Three servomotors stick out behind a robot's elbow. They need a cover against knocks and dripping water that still lets warm air out. Make 400 a year; there is no money for a steel mould.

Datum: the motors' mounting face and the middle motor's axis. The motors are 122 mm square and 250 mm long, 160 mm apart in a vertical row. On the left their plug housings reach 129 mm from the middle plane, between 200 and 242 mm behind the face, and the cables leave there toward the front.

Two steel brackets carry the cover. Each has an M6 thread on its left and right side, 30 mm behind the face, 272 mm above or below the axis and 88 mm from the middle plane. The hall is at 10 to 55 °C. The fitters take the cover off for every motor change.

Rotomoulding suits a large hollow part at 400 a year, as its mould is cheap sheet or cast metal. It makes a closed body, so I mould the hood shut in HDPE and rout the mouth and windows out afterwards.

The hood is 632 mm high and 184 mm wide, with a 4 mm wall. Its inner sides lie 88 mm from the middle plane, flat on the brackets. It reaches 359 mm behind the face, which leaves about 105 mm of air behind the middle motor.

The left window runs back to 260 mm, so the plugs stand out through it. The right one stops at 207 mm. Both let heat out.

The rear is curved at 640 mm radius. The sides and the rear are sunk 6 mm between the upper and lower edges, and the raised bands that remain stiffen them. Screw holes are 8 mm for M6, because HDPE grows far more than the arm does.

CAD program (OpenSCAD, mm):

```openscad
// Motor cover. X runs forward along the middle motor's axis, and the motors' mounting face lies at X = -195. Y points up and Z to the right.

$fn = 96;
eps = 0.5;

ARM_REAR = -195;

HOOD_BRACKET_AT = 272;
HOOD_HALF = 316;
HOOD_SIDE = 92;
HOOD_REAR = -560;
HOOD_WALL = 4;
HOOD_FRONT = ARM_REAR - 6;
HOOD_CURVE = 640;  // a raised band stiffens its upper and its lower edge
HOOD_BAND = 242;
HOOD_RAMP = 10;
HOOD_STEP = 6;
HOOD_CORNER = 40;
HOOD_EDGE = 24;
HOOD_SCREW = 8;
CURVE_FN = 480;
EDGE_STEPS = 16;

centre = [HOOD_REAR + HOOD_CURVE, 0];

function polar(radius, angle, about = [0, 0]) = about + radius * [cos(angle), sin(angle)];

module oblong(u0, u1, v0, v1, radius) {
    offset(r = radius) offset(delta = -radius)
        translate([u0, v0]) square([u1 - u0, v1 - v0]);
}

// The hood's outline seen from the side, with rounded corners.
module side_outline(inset) {
    half = HOOD_HALF - HOOD_CORNER;
    front = HOOD_FRONT + 50 - HOOD_CORNER;
    offset(r = HOOD_CORNER - inset)
        intersection() {
            translate(centre) circle(HOOD_CURVE - HOOD_CORNER, $fn = CURVE_FN);
            translate([front - 600, -half]) square([600, 2 * half]);
        }
}

module hood_body(inset = 0) {
    front = HOOD_FRONT + 50 - inset;
    edge = HOOD_EDGE - inset;
    ramp = [for (k = [0, 2]) [HOOD_BAND + 0.28 * inset + k * HOOD_RAMP, (k - 1) * HOOD_STEP - inset]];
    upper = [for (p = ramp) polar(HOOD_CURVE + p[1], 180 - asin(p[0] / HOOD_CURVE), centre)];
    lower = [for (p = ramp) polar(HOOD_CURVE + p[1], 180 + asin(p[0] / HOOD_CURVE), centre)];

    difference() {
        // rounded along both side faces
        hull()
            for (a = [0 : 90 / EDGE_STEPS : 90])
                linear_extrude(height = 2 * (HOOD_SIDE - HOOD_EDGE + edge * cos(a)), center = true)
                    side_outline(HOOD_EDGE - edge * sin(a));

        // recesses between the bands on the side faces
        for (way = [1, -1])
            translate([HOOD_REAR - 1, 0, 0]) rotate([90, 0, 90])
                linear_extrude(height = front - HOOD_REAR + 2)
                    polygon([
                        [ramp[0][0], way * (HOOD_SIDE + ramp[0][1])],
                        [ramp[1][0], way * (HOOD_SIDE + ramp[1][1])],
                        [-ramp[1][0], way * (HOOD_SIDE + ramp[1][1])],
                        [-ramp[0][0], way * (HOOD_SIDE + ramp[0][1])]
                    ]);

        // recess between the bands on the curved rear
        linear_extrude(height = 2 * (HOOD_SIDE + eps), center = true)
            difference() {
                polygon([centre, upper[0], upper[1], [HOOD_REAR - 90, 0], lower[1], lower[0]]);
                translate(centre) circle(HOOD_CURVE + ramp[0][1] + 0.1, $fn = CURVE_FN);
            }
    }
}

module motor_window(rear) {
    depth = HOOD_STEP + HOOD_WALL + 2;
    translate([0, 0, HOOD_SIDE - depth])
        linear_extrude(height = depth + 1)
            oblong(rear, HOOD_FRONT + 24, -240, 240, 14);
}

module screws() {
    for (y = [-HOOD_BRACKET_AT, HOOD_BRACKET_AT])
        translate([ARM_REAR - 30, y, HOOD_SIDE - HOOD_WALL - 2])
            cylinder(d = HOOD_SCREW, h = HOOD_WALL + 2 + eps);
}

module mouth() {
    translate([HOOD_FRONT, -HOOD_HALF - 12, -HOOD_SIDE - 1])
        cube([54, 2 * (HOOD_HALF + 12), 2 * (HOOD_SIDE + 1)]);
}

difference() {
    hood_body();
    hood_body(HOOD_WALL);
    motor_window(-402);
    mirror([0, 0, 1]) motor_window(-455);
    screws();
    mirror([0, 0, 1]) screws();
    mouth();
}
```
